On a spindle shaft turning at 24,000 rpm, this nut holds the inner rings of the front bearings against their shoulder. Take the front face of the first inner ring as datum. The shaft carries an M35 x 1.5 thread that stops 1.5 mm ahead of it, and the ring may be touched only up to 42 mm across. A screwed dust cover comes up against the nut 8 mm ahead of the datum and locks it. A stationary cap with a 51.6 mm bore surrounds it. The springs' 685 N and a 500 N plunge both pass through the nut. It must be tightened from the front, before the dust cover goes on, and any tilt of its face bends the shaft. We need 2,000 a year.

The working load is 685 + 500 = 1,185 N. Tightening loads the thread harder, but 6.5 mm of it engages, and even 10 kN of clamping gives only 10,000 / (π x 33.4 x 6.5 x 0.75) = 20 MPa of shear, so plain C45 is enough. Squareness is the real demand: the nut is turned and threaded, and its bearing face is then ground.

That face ends at 42 mm. From there a shallow cone falls back 1 mm to the full diameter, so the nut cannot touch the cage or the outer ring. The outside is 51 mm, which leaves 0.3 mm to the cap. This narrow gap adds a last step to the path that dust has to take.

Slots for a hook spanner would break up that gap. Four pin holes in the front face, 4 mm wide and 3.5 mm deep on a 43 mm circle, take a pin spanner instead, and the dust cover hides them afterwards. The nut is blackened.

CAD program (CadQuery, mm):

```python
"""Front locknut. z = 0 is its front face; the bearing face, on the brief's datum, is at z = 8."""

import cadquery as cq

EDGE, LEAD_IN = 0.5, 1  # chamfers
SEAM = 0.2  # the smallest chamfers and gaps
LOCKNUT_D, LOCKNUT_L, LOCKNUT_CIRCLE = 51, 8, 43
PIN_HOLES, PIN_D, PIN_DEEP = 4, 4, 3.5  # for a pin spanner
FRONT_BORE = 35
FRONT_INNER_D = 42

nut = (
    cq.Workplane("XZ")
    .polyline([
        (FRONT_BORE / 2 + SEAM, 0),
        (LOCKNUT_D / 2 - EDGE, 0),
        (LOCKNUT_D / 2, EDGE),
        (LOCKNUT_D / 2, LOCKNUT_L - LEAD_IN),
        (FRONT_INNER_D / 2, LOCKNUT_L),
        (FRONT_BORE / 2 + SEAM, LOCKNUT_L),
        (FRONT_BORE / 2, LOCKNUT_L - SEAM),
        (FRONT_BORE / 2, SEAM),
    ])
    .close()
    .revolve(360, (0, 0, 0), (0, 1, 0))
)

pin_holes = (
    cq.Workplane("XY")
    .polarArray(LOCKNUT_CIRCLE / 2, 0, 360, PIN_HOLES)
    .circle(PIN_D / 2)
    .extrude(PIN_DEEP)
)

result = nut.cut(pin_holes)
```
